We need the plate on top of a gantry column, where the beam is bolted down on site. 40 a year.

Datum is the column's centre, x along the beam. Below is a 200 × 300 mm tube, the 300 in y, welded on. Above sits a saddle welded under a beam that is 300 mm wide in y. The saddle takes M16 screws from above, and their heads need a tool beside the beam. The beam must return to the same place after it has been taken off.

Two rare cases count. A runaway carriage pushes 37 kN along x. A caught load pushes down with 80 kN, 550 mm in front of the column's centre, and so tips the beam toward -y with up to 44 kN·m on one column. The column is welded and stress-relieved before anything is machined.

Screws can't go under the beam, so the plate reaches past it: 250 × 430 mm, with four tapped M16 at x ±98 and y ±188. At about 75 kN clamp each, friction holds 45 kN against the 37 kN push.

The beam tips over the tube's front wall, 338 mm from the two rear screws. The 80 kN acts 400 mm in front of that wall, so it pulls 80 × 0.400 / 0.338 = 95 kN on these screws, 38 mm outside the tube. In S235 22 mm thick that bends the plate to about 178 MPa, against a yield of 225 MPa. At 20 mm it would be 216 MPa, with almost nothing in hand, so we don't go thinner.

Two 10 H7 dowel seats at x ±50, y 188 bring the beam back to its place. They are blind, with 6 mm holes for punching the dowels out. A 160 mm bore opens into the tube.

The blank is laser-cut. Its top is faced, tapped and reamed on the finished column, so welding can't spoil the joint.

The part in OpenSCAD (millimetres):

```openscad
// Column cap.

$fn = 96;

plate_corner = 10;
cap_w = 250;
cap_l = 430;
cap_t = 22;
cap_edge = 27;
cap_bore = 160;
lead_in = 0.5;
screw_d = 16;
dowel_d = 10;
dowel_sunk = 16;
dowel_span = 100;
knock_out_d = 6;
drill_point = 118;
eps = 0.01;

// Blind H7 seat for a dowel pin, down from the origin.
module pin_seat(d) {
    r = d / 2;
    depth = dowel_sunk + 1;
    rotate_extrude()
        polygon([
            [0, -depth - r / tan(drill_point / 2)],
            [r, -depth],
            [r, -lead_in],
            [r + lead_in, 0],
            [r + lead_in, eps],
            [0, eps]
        ]);
}

// 10 H7 seat whose floor keeps a dowel from dropping through, with a hole to punch it out.
module dowel_seat(t) {
    translate([0, 0, -t - eps])
        cylinder(d = knock_out_d, h = t + 2 * eps);
    pin_seat(dowel_d);
}

module outline(w, length, corner) {
    hull() {
        square([w - 2 * corner, length], center = true);
        square([w, length - 2 * corner], center = true);
    }
}

difference() {
    linear_extrude(cap_t)
        difference() {
            outline(cap_w, cap_l, plate_corner);
            circle(d = cap_bore, $fn = 360);
        }

    // screws
    for (x = [-1, 1], y = [-1, 1])
        translate([x * (cap_w / 2 - cap_edge), y * (cap_l / 2 - cap_edge), -eps])
            cylinder(d = screw_d, h = cap_t + 2 * eps);

    // dowels
    for (x = [-1, 1])
        translate([x * dowel_span / 2, cap_l / 2 - cap_edge, cap_t])
            dowel_seat(cap_t);
}
```
